For 100,000 servos a year, design the compound gear that turns on a 1.5 mm steel pin directly above the motor, at up to 470 rpm and 0.046 N m; heights are from the servo's base. The pin rises from a 3.3 mm boss ending at Z 26.8, which stands on a 6 mm hood ending at Z 24.8, and its upper socket starts at Z 33.7. A 10-tooth nylon pinion (module 0.3, 25°, shift +0.25, teeth 0.01 mm thickened) drives the gear at 5 : 1 on 9.0 mm centres from Z 23 to 25.7, above a wheel whose top is at Z 23, and the gear drives a 28-tooth glass-filled nylon wheel (module 0.5, 25°, shift −0.3, teeth thinned 0.10 mm) on the same centres from Z 30.5 to 33.5, whose 7.4 mm pinion hangs below it.

The input mesh lies beside the hood and the output mesh well above it, so the gear takes the shape of a hat. A drum 8.6 mm across with 1 mm walls covers the hood with about 0.3 mm of clearance at each side and stays 1 mm from the hanging pinion.

Inside the drum a hub reaches down to the boss at Z 26.8. The bore is then 6.7 mm long and keeps the gear upright, although its two meshes push at different heights.

The wheel has 50 teeth and a 1.7 mm face, starting 0.5 mm above the wheel below. The upper pinion has 8 teeth, shifted outward by 0.3 module and thickened by 0.06 mm, because it carries 0.046 / 0.002 = 23 N.

Acetal runs against nylon on both sides. Moulding puts both sets of teeth and the bore's pin in one core. The bore is H9 and within 0.04 mm of the teeth, since the module 0.3 mesh tolerates little spread.

CAD program (CadQuery, mm):

```python
"""Second gear."""

import math
import cadquery as cq

DRAFT = 1
INSIDE_R = 0.35
LEAD_IN = 0.3
PIN_PLAY = 0.05
GEAR_GAP = 0.5
STAGES = [(0.3, 9, 51, 20, 0.4, 1), (0.3, 10, 50, 25, 0.25, 1.7), (0.5, 8, 28, 25, 0.3, 3), (0.6, 10, 27, 25, 0.15, 4.3)]
TOOTH_STOCK = [(0, -0.08), (0.01, -0.06), (0.06, -0.1), (-0.04, 0)]
ROOT_ROUNDS = (0.25, 0.5)  # their height in modules, on pinions and on wheels
FACES = [stage[-1] for stage in STAGES]
PIN_D = 1.5
PIN_BOSS_D = 3.6
GEAR_BORE, BORE_MOUTHS = PIN_D + PIN_PLAY, (2.1, 1.85)  # countersunk where the gate was, and cored at the other end
FIRST_Z = 22
SECOND_Z = FIRST_Z + FACES[0] + GEAR_GAP
OUTPUT_Z = SECOND_Z + FACES[1] + GEAR_GAP
DRUM_TOP = OUTPUT_Z + FACES[3]
THIRD_WHEEL_Z = DRUM_TOP + GEAR_GAP
GEARS_TOP = THIRD_WHEEL_Z + FACES[2]
DRUM_D, DRUM_WALL, DRUM_HUB_Z = 8.6, 1, 26.8


def lean(height, angle=DRAFT):
    """How far a drafted wall moves in over that height."""
    return abs(height) * math.tan(math.radians(angle))


def polar(radius, angle):
    return radius * math.cos(angle), radius * math.sin(angle)


def peg(d, root, tip, angle=DRAFT):
    """A round boss or cored hole: d across at the level root, narrowing toward the level tip."""
    cone = cq.Solid.makeCone(
        d / 2,
        d / 2 - lean(tip - root, angle),
        abs(tip - root),
        pnt=cq.Vector(0, 0, root),
        dir=cq.Vector(0, 0, math.copysign(1, tip - root)),
    )
    return cq.Workplane(obj=cone)


def gear_sizes(stage, wheel):
    """Module, teeth, shift, and the root and tip radii of one gear of a stage."""
    module, pinion_teeth, wheel_teeth, _, shift, _ = STAGES[stage]
    teeth, shift = (wheel_teeth, -shift) if wheel else (pinion_teeth, shift)
    return module, teeth, shift, module * (teeth / 2 + shift - 1.25), module * (teeth / 2 + shift + 1)


def gear_outline(stage, wheel, z):
    """Involute teeth. A pinion has a tooth on +X, a wheel a gap."""
    module, teeth, shift, root, tip = gear_sizes(stage, wheel)
    alpha = math.radians(STAGES[stage][3])
    base = module * teeth / 2 * math.cos(alpha)
    thickness = math.pi / 2 + 2 * shift * math.tan(alpha) + TOOTH_STOCK[stage][wheel] / module
    foot = root + ROOT_ROUNDS[wheel] * module
    start, step = foot if wheel else max(foot, base), 2 * math.pi / teeth

    def half_tooth(radius):
        roll = math.acos(min(base / radius, 1))
        return thickness / teeth + math.tan(alpha) - alpha - math.tan(roll) + roll

    flank = (0, 0.45, 1) if wheel else (0, 0.1, 0.3, 0.62, 1)
    radii = [start + share * (tip - start) for share in flank]
    outline = cq.Workplane("XY", origin=(0, 0, z)).moveTo(*polar(foot, wheel / 2 * step - half_tooth(start)))
    for k in range(teeth):
        turn = (k + wheel / 2) * step
        rising = [polar(r, turn - half_tooth(r)) for r in radii]
        falling = [polar(r, turn + half_tooth(r)) for r in reversed(radii)]
        if start > foot:
            outline = outline.lineTo(*rising[0])
        for middle, end in zip(rising[1::2], rising[2::2]):
            outline = outline.threePointArc(middle, end)
        outline = outline.threePointArc(polar(tip, turn), falling[0])
        for middle, end in zip(falling[1::2], falling[2::2]):
            outline = outline.threePointArc(middle, end)
        if start > foot:
            outline = outline.lineTo(*polar(foot, turn + half_tooth(start)))
        outline = outline.threePointArc(polar(root, turn + step / 2), polar(foot, turn + step - half_tooth(start)))
    return outline.close()


def pin_bore(gated, far):
    """The bore of a gear that runs on a pin, from its gated face to the other, with a lead-in at each end."""
    inward = math.copysign(LEAD_IN, far - gated)
    return (
        cq.Workplane("XY", origin=(0, 0, gated))
        .circle(GEAR_BORE / 2)
        .extrude(far - gated)
        .union(peg(BORE_MOUTHS[0], gated, gated + inward, angle=45))
        .union(peg(BORE_MOUTHS[1], far, far - inward, angle=30))
    )


drum = peg(DRUM_D, SECOND_Z + FACES[1], DRUM_TOP).faces(">Z").edges().fillet(0.6)
hollow = peg(DRUM_D - 2 * DRUM_WALL, SECOND_Z, DRUM_TOP - DRUM_WALL).faces(">Z").edges().fillet(INSIDE_R)

result = (
    gear_outline(1, True, SECOND_Z)
    .extrude(FACES[1])
    .union(drum)
    .union(gear_outline(2, False, DRUM_TOP).extrude(GEARS_TOP - DRUM_TOP))
    .cut(hollow)
    .union(peg(PIN_BOSS_D, DRUM_TOP - DRUM_WALL, DRUM_HUB_Z))
    .cut(pin_bore(DRUM_HUB_Z, GEARS_TOP))
)
```
